Design the upright between an arm's base and its wheel head. Heights are from its foot.

It stands in sockets of 35.1 along the line by 40.1 across, 28 deep below and 20 above; overall length 236. Both hold it with M4 from the two sides, 11 to each side of centre, at heights 15 and 225. Inside, on the axis, runs a 12 mm screw with a nut block 24 x 30. Tongues 8 wide, with ends of radius 4, reach the nut from front and back. They stand at 145 to 173, travel 100 down and 12 up, and must be stopped 1 mm beyond.

Each side takes a rail, 7 mm forward of centre: seven M3 at 25 pitch about height 122. Two end switches go on the rear: M3, 9.5 off centre, at 53 and 177.

The wheel runs 85 in front: 530 N weight, up to 450 N along the line. The tongues press with 800 N, 1,000 at a stop. Outdoors; 24 a year.

A hollow upright lets the screw run inside, so I start from 6061 box tube. It is sawn, then sized on all four sides to 35 x 40, since it must fit two sockets and carry two parallel rails.

With 4 mm walls the nut has 27 x 32 of room, and the M3 and M4 threads have enough depth. The slots are 9 wide, from 44 to 186, so their round ends are the tongues' stops at 101 down and 13 up. No separate stops are needed.

Press and weight bend the slotted section with (1,000 + 530) x 0.085 = 130 N m. At 4,090 mm³ that is 32 MPa. The push along the line bends it sideways too, and twists it by 38 N m. The slots weaken the tube most against that, so their ends have the full radius and are the place to test.

A 5.5 mm hole through both sides at 179 lets grease reach the screw.

The part in CadQuery (millimetres):

```python
"""Column."""

import cadquery as cq

PRESS_TRAVEL = 100
PRESS_OVERRUN = 1
PRESS_SQUEEZE = 12
PRESS_STOPS = (-PRESS_TRAVEL - PRESS_OVERRUN, PRESS_SQUEEZE + PRESS_OVERRUN)
COLUMN_W, COLUMN_D, COLUMN_WALL, COLUMN_R, COLUMN_Z, COLUMN_L = 35, 40, 4, 5, 330, 236
SLOT_W, GREASE_HOLE = 9, (10, 179)
FOOT_SCREW_Z, HEAD_SCREW_Z, COLUMN_SCREW_Y = 345, 555, (-11, 11)
RAIL_Y, RAIL_MIDDLE = -7, 452
MGN12 = dict(pitch=25, holes=7)
COLLAR_Z = 461
TONGUE_Z = (14, 42)
SLOT_ENDS = [COLLAR_Z - COLUMN_Z + edge + stop for edge, stop in zip(TONGUE_Z, PRESS_STOPS)]
SWITCH_X = 9.5
SWITCH_SPOT = 8
SWITCH_Z = {-1: COLLAR_Z + TONGUE_Z[0] - PRESS_TRAVEL + SWITCH_SPOT, 1: COLLAR_Z + TONGUE_Z[1] + PRESS_SQUEEZE - SWITCH_SPOT}  # each switch senses 8 beyond its screw, where the edge of a plate on the rear tongue, as high as the tongue, stands at that end of the stroke


def rounded_bar(width, depth, corner):
    return cq.Workplane("XY").rect(width, depth).extrude(COLUMN_L).edges("|Z").fillet(corner)


def cross_holes(points, d):
    """Round bars along X through the whole column; points are (y, z)."""
    return cq.Workplane("YZ").pushPoints(points).circle(d / 2).extrude(COLUMN_W / 2, both=True)


def rail_holes(rail):
    return [rail["pitch"] * (k - (rail["holes"] - 1) / 2) for k in range(rail["holes"])]


def make_column():
    """The round ends of its slots are the press's stops."""
    bore = rounded_bar(COLUMN_W - 2 * COLUMN_WALL, COLUMN_D - 2 * COLUMN_WALL, COLUMN_R - COLUMN_WALL)
    slots = (
        cq.Workplane("XZ")
        .center(0, sum(SLOT_ENDS) / 2)
        .slot2D(SLOT_ENDS[1] - SLOT_ENDS[0], SLOT_W, 90)
        .extrude(COLUMN_D / 2, both=True)
    )
    switch_holes = (
        cq.Workplane("XZ", origin=(0, COLUMN_D / 2, 0))
        .pushPoints([(SWITCH_X, z - COLUMN_Z) for z in SWITCH_Z.values()])
        .circle(3 / 2)
        .extrude(COLUMN_WALL)
    )
    return (
        rounded_bar(COLUMN_W, COLUMN_D, COLUMN_R)
        .cut(bore)
        .cut(slots)
        .cut(cross_holes([(RAIL_Y, RAIL_MIDDLE - COLUMN_Z + s) for s in rail_holes(MGN12)], 3))
        .cut(cross_holes([(y, z - COLUMN_Z) for y in COLUMN_SCREW_Y for z in (FOOT_SCREW_Z, HEAD_SCREW_Z)], 4))
        .cut(switch_holes)
        .cut(cross_holes([GREASE_HOLE], 5.5))
    )


result = make_column()
```
